A sleeve brushing past a rectifier's front must not switch off its breakers, yet a finger must still work them. Measured from the middle of three poles on the panel's face, the poles are 19 apart; each has a round boss of 15.8 diameter standing 2.5 out and M3 screws 21 above and below. The handles are 7.5 wide and 4 thick, pivot 3 behind the face, reach 17 from the pivot and swing 30 degrees up and down; the left one moves alone, the other two are tied together. There is room for 25 above and below, 33 to either side and 20 outwards, in air up to 65 °C, and 3,000 are needed a year.

At mid-swing a handle reaches 17 - 3 = 14 out of the panel. Fixed cheeks that stand 17.3 out there hold a taut sleeve off it. Their edge is an arc that falls to 3 at top and bottom, so a finger can reach the handle's end from above or below; at both ends of the swing the cheek still passes the handle by more than 3.

There are three cheeks, one on each outside and one between the single handle and the tied pair. A fourth would stand in the way of the tie.

They rise from a plate 2.5 thick, as deep as the bosses, which lie flush in its openings. These are 16.2 wide, so the bosses centre the guard, and the breakers' own six screws hold it.

It is moulded in V0 polycarbonate. Cheeks and plate are both 2.5 thick for even cooling, and 0.7 degrees of draft lets the cheeks leave the mould.

CAD program (OpenSCAD, mm):

```openscad
// Guard.

$fn = 96;
eps = 0.01;

CLEAR_M3 = 3.4;
POLE = 19;
BREAKER_SCREW_PITCH = 42;
BOSS_D = 16;
POLES = [for (i = [0:2]) 22 + POLE * i];
BOSS_SEATS = [[POLES[0], 0], [POLES[1] + POLE / 2, POLE]];  // middle, from the panel's left edge, and straight length of the openings for the single pole and the tied pair
GUARD_SEAT = BOSS_D + 0.2;
GUARD_H = 49;
GUARD_T = 2.5;
CHEEK_H = 17.5;

module boss_seats(x, y, d) {
    for (seat = BOSS_SEATS)
        translate([x + seat[0], y, -eps])
            linear_extrude(GUARD_T + 2 * eps)
                hull()
                    for (side = [-1, 1])
                        translate([side * seat[1] / 2, 0])
                            circle(d = d);
}

cheeks = [-1.5 * POLE, -0.5 * POLE, 1.5 * POLE];
draft = CHEEK_H * tan(0.7);

module profile() {
    top = CHEEK_H - 0.2;
    rise = top - (GUARD_T + 0.5);
    r = (pow(GUARD_H / 2, 2) + pow(rise, 2)) / (2 * rise);

    rotate([90, 0, 90])
        linear_extrude(4 * POLE, center = true)
            intersection() {
                translate([0, top - r])
                    circle(r, $fn = 192);
                translate([-GUARD_H / 2, 0])
                    square([GUARD_H, CHEEK_H]);
            }
}

module guard() {
    intersection() {
        for (x = cheeks)
            translate([x, 0, 0])
                linear_extrude(CHEEK_H, slices = 1,
                               scale = [1 - 2 * draft / GUARD_T, 1 - 2 * draft / GUARD_H])
                    square([GUARD_T, GUARD_H], center = true);
        profile();
    }
}

module plate() {
    difference() {
        linear_extrude(GUARD_T)
            square([3 * POLE + GUARD_T, GUARD_H], center = true);
        boss_seats(-POLES[1], 0, GUARD_SEAT);
        for (x = [-POLE, 0, POLE], y = [-0.5, 0.5] * BREAKER_SCREW_PITCH)
            translate([x, y, -eps])
                cylinder(d = CLEAR_M3, h = GUARD_T + 2 * eps);
    }
}

union() {
    guard();
    plate();
}
```
